Three rods rise out of a guided air cylinder, and this part ties them together and carries the tooling. Datum: the cylinder's top face, on its axis, with x along its 60 mm width; the body is 28 mm deep.

All rods end at z = 5. At x ±20.5 are guide rods, 9.95 mm with flats 8 mm apart over their top 2.5 mm, tapped M4. At x = 0 is the piston rod, 5.95 mm with flats 5 mm apart over 4.5 mm, tapped M3. The rods can't be held by a tool while they are screwed up, at about 2 N m for M4. Allow 1.8 mm for the slide's dip at a hard stop.

A flat tool plate lies on top, with M4 screws on a 20 mm square and two 3 mm dowels at x ±10. No other screw may stand proud under it. Customers also use two M4 threads in the front edge, at x ±20.5. Push is 113 N at most. 500 a year.

The rods have to be held by the yoke itself, so its underside has three pockets, 2 mm deep, shaped to the rods' flats with 0.2 mm of play. At 2 N m a guide rod's flats press with about 340 N on each corner, over less than 2 mm of depth. Aluminium would bruise, so I use C45 steel, nickel plated, and accept the extra weight. The threads that customers use again and again gain from it too.

The plate is 58 × 26 × 10 mm, just inside the body's outline. With the rods sunk 2 mm its underside is 3 mm above the cylinder and stays 1.2 mm clear at a hard stop. The screw heads are sunk from above; 3.6 mm of steel remains under the M4 heads and 4.6 mm under the M3.

Outline, threads and dowel holes are milled from the top, the pockets from below, and the two edge threads from the front.

The model, in CadQuery:

```python
"""Yoke. Its underside is at z = 0 here, 3 mm above the cylinder's top face when the slide is home."""

from math import radians, tan
import cadquery as cq

TAP_DRILL = {3: 2.5, 4: 3.3, 5: 4.2}
CLEARANCE = {3: 3.4, 4: 4.5}
COUNTERBORE = {3: (6.5, 3.4), 4: (8, 4.4)}  # across, deep
DRILL_POINT = 140
EDGE = 0.3  # broken edges and mouths
GUIDE_D, GUIDE_PITCH = 10, 41
GUIDE_XS = (-GUIDE_PITCH / 2, GUIDE_PITCH / 2)
ROD_D = 6
ROD_FLATS = 5
GUIDE_FLATS = 8
YOKE_W = 58
YOKE_D = 26
YOKE_T = 10
YOKE_R = 1
RECESS_H, RECESS_PLAY = 2, 0.2  # the rods' ends are sunk
KEY_POCKET_R = 1.6  # the yoke's pockets key the rods by their flats while the screws are turned
ROD_ENDS = ((GUIDE_XS[0], 4, GUIDE_D, GUIDE_FLATS), (0, 3, ROD_D, ROD_FLATS), (GUIDE_XS[1], 4, GUIDE_D, GUIDE_FLATS))  # x, screw, rod, across flats
TOOL_PITCH, EDGE_THREAD, EDGE_DRILL = 20, 5.5, 7.2
DOWEL_D = 3
DOWEL_X = 10
DOWEL_SINK = 5
DOWEL_DRILL = (2.85, 6)
TOOL_HOLES = [(i * TOOL_PITCH / 2, j * TOOL_PITCH / 2) for i, j in ((-1, -1), (-1, 1), (1, 1), (1, -1))]


def rounded_block(width, depth, height, radius):
    """A block standing on z = 0, its upright edges rounded."""
    return cq.Workplane("XY").box(width, depth, height, centered=(True, True, False)).edges("|Z").fillet(radius)


def point_length(d):
    return d / 2 / tan(radians(DRILL_POINT / 2))


def blind_hole(d, depth, core, core_depth):
    """Cutter for a hole down from z = 0: a broken mouth, a threaded or reamed part, then the drill's hole and point."""
    return (
        cq.Workplane("XZ")
        .polyline([(0, 0), (d / 2 + EDGE, 0), (d / 2, -EDGE), (d / 2, -depth), (core / 2, -depth),
                   (core / 2, -core_depth), (0, -core_depth - point_length(core))])
        .close()
        .revolve(360, (0, 0, 0), (0, 1, 0))
    )


def tapped_hole(size, thread, drilled):
    return blind_hole(size, thread, TAP_DRILL[size], drilled)


yoke = rounded_block(YOKE_W, YOKE_D, YOKE_T, YOKE_R).faces("<Z or >Z").edges().chamfer(EDGE)

for x, size, rod, flats in ROD_ENDS:
    yoke = (
        yoke.faces(">Z").workplane(origin=(0, 0, YOKE_T))
        .pushPoints([(x, 0)])
        .cboreHole(CLEARANCE[size], *COUNTERBORE[size])
    )
    pocket = rounded_block(rod + RECESS_PLAY, flats + RECESS_PLAY, RECESS_H, KEY_POCKET_R)
    yoke = yoke.cut(pocket.translate((x, 0, 0)))

# the pockets' mouths
yoke = (
    yoke.faces("<Z")
    .edges(cq.selectors.BoxSelector((-YOKE_W / 2 + 2, -YOKE_D / 4, -1), (YOKE_W / 2 - 2, YOKE_D / 4, 1)))
    .chamfer(EDGE)
)

yoke = yoke.faces(">Z").workplane(origin=(0, 0, YOKE_T)).pushPoints(TOOL_HOLES).hole(4)

dowel_hole = blind_hole(DOWEL_D, DOWEL_SINK, *DOWEL_DRILL)
for x in (-DOWEL_X, DOWEL_X):
    yoke = yoke.cut(dowel_hole.translate((x, 0, YOKE_T)))

edge_hole = tapped_hole(4, EDGE_THREAD, EDGE_DRILL).rotate((0, 0, 0), (1, 0, 0), 90)
for x in GUIDE_XS:
    yoke = yoke.cut(edge_hole.translate((x, -YOKE_D / 2, YOKE_T / 2)))

result = yoke
```
